This plate carries a warehouse robot's scissor lift above its circuit boards; from the robot's centre (X forward, Y left), it rests on frame ears with M6 nuts at (±110, ±182) and dowels at (110, 164) and (-110, -164), and holds two parallel 15 mm rails, 150 mm long, centred at (114, ±105). M6 screws hold a rear beam at X -166 (Y ±36, ±96), a motor plate at X -117 (Y -121, ±49), a stop block at X -2 and 20 (Y ±34) and an end block at X 210 (Y ±42), round a greased screw 32 mm above the plate. That screw's pulley (radius 33 over its belt, X -134) and brake (radius 51.5, X -90 to -39) reach below the plate's face, a 60 mm motor at Y -86 ends at X 37, cables rise at Y 132, tyres start at Y ±206, and an overrun presses beam and stop block together with an estimated 10.7 kN; 1,000 a year.

The overrun sizes this plate. Its force runs 36 mm above the middle of an 8 mm plate: 10.7 kN x 36 mm = 385 N m. Between X -72 and -30 the windows for brake, motor and cables leave 204 mm of width, so the bending stress is 385,000 / (204 x 8² / 6) = 177 MPa, with 7 MPa of direct thrust on top, which 6061-T6 bears. A 6 mm plate would see over 300 MPa and yield.

The outline and windows are laser-cut. One milling set-up then makes what must agree:

- rail seats 1 mm deep and 15.1 mm wide, which set the rails parallel once each is pushed across its 0.1 mm of play against the seat's inner wall and then screwed down;
- the dowel holes;
- a 4 mm deep sump under the screw, which keeps its grease off the boards.

The frame screws have 8 mm holes, because weld nuts scatter; the two dowels place the plate. The flats at Y ±204 pass the tyres with 2 mm to spare.

CAD program (build123d, mm):

```python
"""Lift base."""

import math
from build123d import *

Z = Vector(0, 0, 1)
SIDES = (1, -1)  # left and right, or front and rear
CLEAR = {3: 3.4, 4: 4.5, 5: 5.5, 6: 6.6, 12: 12.5}  # ISO 273, medium; M12 is closer
DOWEL_D = 5
DOWEL_SLOT = 2
BUFFER_H = 20
DECK_Z = 401
ROCKER_Y0 = 174
ROCKER_T = 24
ROCKER_Y = ROCKER_Y0 + ROCKER_T / 2
UNIT_SCREW = (-8, 51)
LIFT_UNIT = (-42, 86)  # the lift's drive rides on the lift base
STROKE, RAISED = 370, 50
BASE_Z, BASE_T, BASE_R, BASE_X, BASE_Y, BASE_HOLE = 141, 8, 246, 242, 204, 8
BASE_TOP = BASE_Z + BASE_T
PLATE_T = 6
PLATE_Z = DECK_Z - PLATE_T
LINK_L = 340
FIXED_X, LOWER_RISE, UPPER_DROP = -166, 32, 30
LOWER_Z, UPPER_Z = BASE_TOP + LOWER_RISE, PLATE_Z - UPPER_DROP
STACK = UPPER_Z - LOWER_Z
SLIDER_X, SLIDER_DOWN_X, SLIDER_UP_X = (FIXED_X + math.sqrt(LINK_L**2 - (h / 2) ** 2) for h in (STACK, STACK - RAISED, STACK - RAISED + STROKE))
GUIDE_RAIL_L, GUIDE_RAIL_X, GUIDE_RAIL_Y, GUIDE_RAIL_SINK = 150, 114, 105, 1
GUIDE_RAIL_W = 15
GUIDE_RAIL_HOLES = (-60, -20, 20, 60)
BEAM_T = 30
BEAM_SCREWS_Y, BEAM_DOWEL_Y = (-96, -36, 36, 96), 66
NUT_FLANGE_T = 10
END_BLOCK_X = SLIDER_DOWN_X + BEAM_T / 2 + 2 * NUT_FLANGE_T
END_BLOCK_T = 16
END_SCREW_Y = 42
END_DOWEL_Y = 26
STOP_BLOCK_X = SLIDER_UP_X - BEAM_T / 2 - BUFFER_H
STOP_BLOCK_L = 36
MOTOR_PLATE_X = -111
MOTOR_PLATE_T = 12
MOTOR_PLATE_SCREWS_Y = (-121, -49, 49)
MOTOR_PLATE_DOWEL = (-7, 29)
SWITCH_Y = -68
SWITCH_HOLES = ((14, -5), (14, 5))
SWITCH_EARLY = 2  # the crossbar's edge trips a switch so far before each end; the encoder counts the rest
SHELL_BRACKET_SCREW = (230, 8)
BASE_CLIPS = ((-84, -167), (70, -167))
BASE_WINDOWS = ((-146, -124, -22, 22), (-90, -30, -45, 45), (-72, 39, -140, -62), (-90, -4, 114, 150), (126, 150, -166, -126), (90, 140, -86, -52))
SUMP, SUMP_DEPTH = (34, 196, -28, 28), 4  # a pocket under the ball screw keeps its grease off the boards


def four(x, y, about=(0, 0)):
    return [(about[0] + a * x, about[1] + b * y) for a in SIDES for b in SIDES]


BASE_SCREWS = four(110, 182)
LIFT_UNIT_SCREWS = [(LIFT_UNIT[0] + s * UNIT_SCREW[1], LIFT_UNIT[1] + UNIT_SCREW[0]) for s in SIDES]
EAR_DOWELS = [(s * 110, s * 164) for s in SIDES]
PILLARS = four(75, 197) + four(232, 45)
RAIL_SCREWS = [(GUIDE_RAIL_X + x, s * GUIDE_RAIL_Y) for s in SIDES for x in GUIDE_RAIL_HOLES]
STOP_SCREWS = four(11, 34, (-STOP_BLOCK_L / 2, 0))
DRIVE_FEET = ([(FIXED_X, y) for y in BEAM_SCREWS_Y] + [(MOTOR_PLATE_X - MOTOR_PLATE_T / 2, y) for y in MOTOR_PLATE_SCREWS_Y]
              + [(END_BLOCK_X + END_BLOCK_T / 2, s * END_SCREW_Y) for s in SIDES]
              + [(STOP_BLOCK_X + x, y) for x, y in STOP_SCREWS])
BASE_DOWELS, BASE_SLOTS = ([(FIXED_X, s * BEAM_DOWEL_Y), (MOTOR_PLATE_X + MOTOR_PLATE_DOWEL[0], s * MOTOR_PLATE_DOWEL[1]), (END_BLOCK_X + END_BLOCK_T / 2, s * END_DOWEL_Y)] for s in SIDES)
SWITCHES = [(x - s * (BEAM_T / 2 - SWITCH_EARLY), s) for x, s in ((SLIDER_DOWN_X, -1), (SLIDER_UP_X, 1))]  # the sensing face, and the way to its cable
SWITCH_SCREWS = [(x + s * u, SWITCH_Y + v) for x, s in SWITCHES for u, v in SWITCH_HOLES]
SHELL_BRACKET_FEET = four(*SHELL_BRACKET_SCREW)
CUT, KEEP = Mode.SUBTRACT, Mode.INTERSECT
STANDING = (Align.CENTER, Align.CENTER, Align.MIN)


def at(point, z=Z, x=None):
    """The place at a point whose Z and X axes point those ways."""
    return Location(Plane(origin=point, z_dir=z, x_dir=x))


def level(points, z):
    return [(x, y, z) for x, y in points]


def rods(points, way, d, length, mode=Mode.ADD):
    with Locations(*[at(p, way) for p in points]):
        Cylinder(d / 2, length, align=STANDING, mode=mode)


def holes(points, way, d, depth):
    rods(points, way, d, depth, CUT)


def outline(points, radius=0):
    """A polygon; a third number on a point is its own corner radius."""
    with BuildSketch() as sketch:
        with BuildLine():
            Polyline([p[:2] for p in points], close=True)
        make_face()
        for p in points:
            if r := p[2] if len(p) > 2 else radius:
                fillet(sketch.vertices().sort_by_distance((*p[:2], 0))[0], r)
    face = sketch.face()
    return face if face.normal_at().Z > 0 else -face


def window(x0, x1, y0, y1, radius):
    return outline([(x0, y0), (x1, y0), (x1, y1), (x0, y1)], radius)


def prism(shape, z0, z1, plane=Plane.XY, mode=Mode.ADD):
    extrude(plane.offset(z0) * shape, amount=z1 - z0, dir=plane.z_dir, mode=mode)


def plan(r, y, corner, x=None):
    """The robot's plan: a circle with flats at the sides, and at the ends if x is given."""
    with BuildSketch() as sketch:
        with Locations(Rot(0, 0, 90)):
            Circle(r)
        Rectangle(2 * (x or r + 1), 2 * y, mode=KEEP)
        fillet(sketch.vertices(), corner)
    return sketch.face()


def rail_seat(side):
    x, y, w = GUIDE_RAIL_L / 2 + 5, side * GUIDE_RAIL_Y, GUIDE_RAIL_W / 2 + 0.05
    return window(GUIDE_RAIL_X - x, GUIDE_RAIL_X + x, y - w, y + w, 4.5)


def rail_grooves(z0, z1):
    """Milled seats that set the two rails parallel."""
    for s in SIDES:
        prism(rail_seat(s), z0, z1, mode=CUT)


def lift_base_blank():
    with BuildPart() as base:
        prism(plan(BASE_R, BASE_Y, 10, BASE_X), 0, BASE_T)
        for edges in BASE_WINDOWS:
            prism(window(*edges, 4), 0, BASE_T, mode=CUT)
    return base.part


with BuildPart() as base:
    add(lift_base_blank())
    rail_grooves(BASE_T - GUIDE_RAIL_SINK, BASE_T)
    prism(window(*SUMP, 10), BASE_T - SUMP_DEPTH, BASE_T, mode=CUT)
    holes(level(BASE_SCREWS, 0), Z, BASE_HOLE, BASE_T)  # with room for the weld nuts' scatter; two dowels place the base
    holes(level(DRIVE_FEET, 0), Z, CLEAR[6], BASE_T)
    holes(level(BASE_DOWELS + EAR_DOWELS, 0), Z, DOWEL_D, BASE_T)
    with BuildSketch():
        with Locations(*BASE_SLOTS):
            SlotCenterToCenter(DOWEL_SLOT, DOWEL_D, rotation=90)
    extrude(amount=BASE_T, mode=CUT)
    holes(level(RAIL_SCREWS + SWITCH_SCREWS, 0), Z, 3, BASE_T)
    holes(level([*PILLARS, *SHELL_BRACKET_FEET, *BASE_CLIPS, *LIFT_UNIT_SCREWS], 0), Z, 4, BASE_T)
    holes([(0, s * ROCKER_Y, 0) for s in SIDES], Z, 6, BASE_T)

result = base.part
```
